- Leads cables up through the turning waist of a robot and keeps the gear grease away from them.
- Datum: the fixed face of a hollow reducer, upward positive.
- Below it, a recess 72 mm across and 4 deep in the base, where the reducer can clamp a flange.
- Reducer bore 66 mm from 0 to 46, to be sealed with a 2 mm O-ring. Above that, a gear with a 66 mm bore spins freely round the sleeve.
- Ball bearing, bore 60, from 82 to 92; up to 500 N radial.
- Lip seal for a 60 mm shaft, from 96 to 104; it swings at 140°/s.
- The hole above the seal is 64 mm wide.
- Twelve leads, with plugs up to 27 mm across, go through one after another.
- Quantity: 200 a year.

A seal lip and a bearing both run on this sleeve, so it needs a round, smooth steel surface. It is turned from C45 tube, which wastes less than solid bar. Seal track, bore and flange rim are cut in one chucking and so run true to each other.

The outside is 59.98 mm for bearing and seal, which leaves 3 mm to the spinning gear. The bore is 52 mm, so a 27 mm plug still passes when most leads are in. The 4 mm wall is stiff enough: 500 N at the bearing, 77 mm above the collar, bends it by less than 0.005 mm.

A flange 4.02 mm thick fills the recess, where the reducer nips it, so no screws are needed. At 4 mm it would be only as thick as the recess is deep, and the grip wouldn't be sure. The flange is held to ±0.005 mm, and a recess of 4 ±0.005 mm is asked of the base's designer: the flange then stands between 4.015 - 4.005 = 0.01 and 4.025 - 3.995 = 0.03 mm proud. Above it a collar of 65.96 mm centres the sleeve in the reducer's bore and carries the O-ring groove. The sleeve is 120 mm long and ends 12 mm above the seal, so that stray grease doesn't reach the leads. Its ends are chamfered, and the upper one also tapers, to spare the seal lip: a mere 0.8 mm at 45° would leave it 58.4 mm across, and a seal for a 60 mm shaft wants about 56 mm. So its last 5.5 mm taper at 20° a side, down to 56 mm, and the taper's corners are broken and polished.

The part in CadQuery (millimetres):

```python
"""Waist sleeve. z = 0 is the flange's underside, 4 mm below the reducer's face."""

import cadquery as cq

FIT = 0.04  # a pilot is this much under its bore

WAIST_GEAR_BORE = 66
RING_GROOVE = (1.5, 2.7)
SLEEVE_NIP = 0.02  # the flange stands this much proud of its recess, which is 4 deep
SLEEVE_D, SLEEVE_BORE, SLEEVE_FLANGE, SLEEVE_L = 60, 52, (72, 4 + SLEEVE_NIP), 120
SLEEVE_LEAD = (56, 5.5)  # the upper end's taper, 20 degrees a side, which spares the seal's lip: across its tip, long
SLEEVE_COLLAR, SLEEVE_RING_Z = (WAIST_GEAR_BORE - FIT, 14), 9  # its O-ring seals the carrier's bore
SLEEVE_RING = WAIST_GEAR_BORE - 2 * RING_GROOVE[0]


def broken(points):
    """An outline (r, z); a third number is the chamfer on that corner."""
    out = []
    for before, (r, z, *edge), after in zip(points[-1:] + points[:-1], points, points[1:] + points[:1]):
        here = cq.Vector(r, z)
        if edge:
            for p in (before, after):
                corner = here + (cq.Vector(*p[:2]) - here).normalized() * edge[0]
                out.append((corner.x, corner.y))
        else:
            out.append((r, z))
    return out


def spun(points):
    """The outline (r, z), revolved about the z axis."""
    return cq.Workplane("XZ").polyline(broken(points)).close().revolve(360, (0, 0), (0, 1))


def sleeve_outline(d, bore, flange, length, collar, lead, fit=FIT):
    """The flange fills its recess, and the reducer nips it."""
    r, b, face = d / 2, bore / 2, flange[1]
    return [
        (b, 0, 1),
        ((flange[0] - fit) / 2, 0, 0.3),
        ((flange[0] - fit) / 2, face, 0.3),
        (collar[0] / 2, face),
        (collar[0] / 2, collar[1], 1),
        (r, collar[1]),
        (r, length - lead[1], 0.5),
        (lead[0] / 2, length, 0.3),
        (b, length, 0.8),
    ]


def tube(bore, d, start, end):
    return cq.Workplane("XY", origin=(0, 0, start)).circle(d / 2).circle(bore / 2).extrude(end - start)


WAIST_SLEEVE = sleeve_outline(SLEEVE_D - FIT / 2, SLEEVE_BORE, SLEEVE_FLANGE, SLEEVE_L, SLEEVE_COLLAR, SLEEVE_LEAD)
SLEEVE_GROOVE = (SLEEVE_RING, SLEEVE_COLLAR[0] + 1, SLEEVE_RING_Z - RING_GROOVE[1] / 2, SLEEVE_RING_Z + RING_GROOVE[1] / 2)

result = spun(WAIST_SLEEVE).cut(tube(*SLEEVE_GROOVE))
```
